A serving robot's chassis is a stack of three steel plates: a base of 8 mm and two decks of 4 mm. This part holds neighbouring plates apart, four to a storey.

- Both storeys need at least 135 mm clear between plates, for drives, battery and leads.
- M8 × 16 button-head screws hold it from outside each plate, through 9 mm holes.
- The mast on the top deck loads each part with up to 750 N along its length, pull or push, and 25 N across.
- The plates must end up parallel.
- Dry, indoors, behind a skirt.
- 960 a year.

The load is small, so the screws, the squareness of the ends and an equal length decide the part. It is a plain round post of 16 mm free-cutting steel, turned and zinc-plated. Facing each end in the lathe makes it square to the axis, so the post stands upright. The plates are parallel only if the four posts of a storey are equally long, so the length is held to ±0.1 mm: no two posts then differ by more than 0.2 mm.

The length is 145 mm, 10 mm more than the clear height asked. One length serves both storeys, so there is nothing to mix up.

Each end has an M8 thread 16 mm deep. A 16 mm screw reaches 8 mm in through the base and 12 mm through a deck, so it never bottoms. The diameter leaves 4 mm of steel round the thread: 750 N on 151 mm² is 5 MPa. Edges have 0.5 mm chamfers.

CAD program (build123d, mm):

```python
"""Post."""

from build123d import *

LOW = (Align.CENTER, Align.CENTER, Align.MIN)
POST_D = 16
POST_L = 145
POST_THREAD = 16


def blind_thread(thread, pitch, depth):
    """A tapped hole down from z = 0, drilled three pitches deeper."""
    core = (thread - pitch) / 2
    with BuildPart() as hole:
        with BuildSketch(Plane.XZ):
            Polygon((0, 0), (0, -depth - 3 * pitch - 0.6 * core), (core, -depth - 3 * pitch), (core, -depth), (thread / 2, -depth), (thread / 2, 0), align=None)
        revolve(axis=Axis.Z)
    return hole.part


with BuildPart() as post:
    Cylinder(POST_D / 2, POST_L, align=LOW)
    chamfer(post.edges().filter_by(GeomType.CIRCLE), 0.5)
    with Locations(Pos(0, 0, POST_L), Rot(180, 0, 0)):
        add(blind_thread(8, 1.25, POST_THREAD), mode=Mode.SUBTRACT)

result = post.part
```
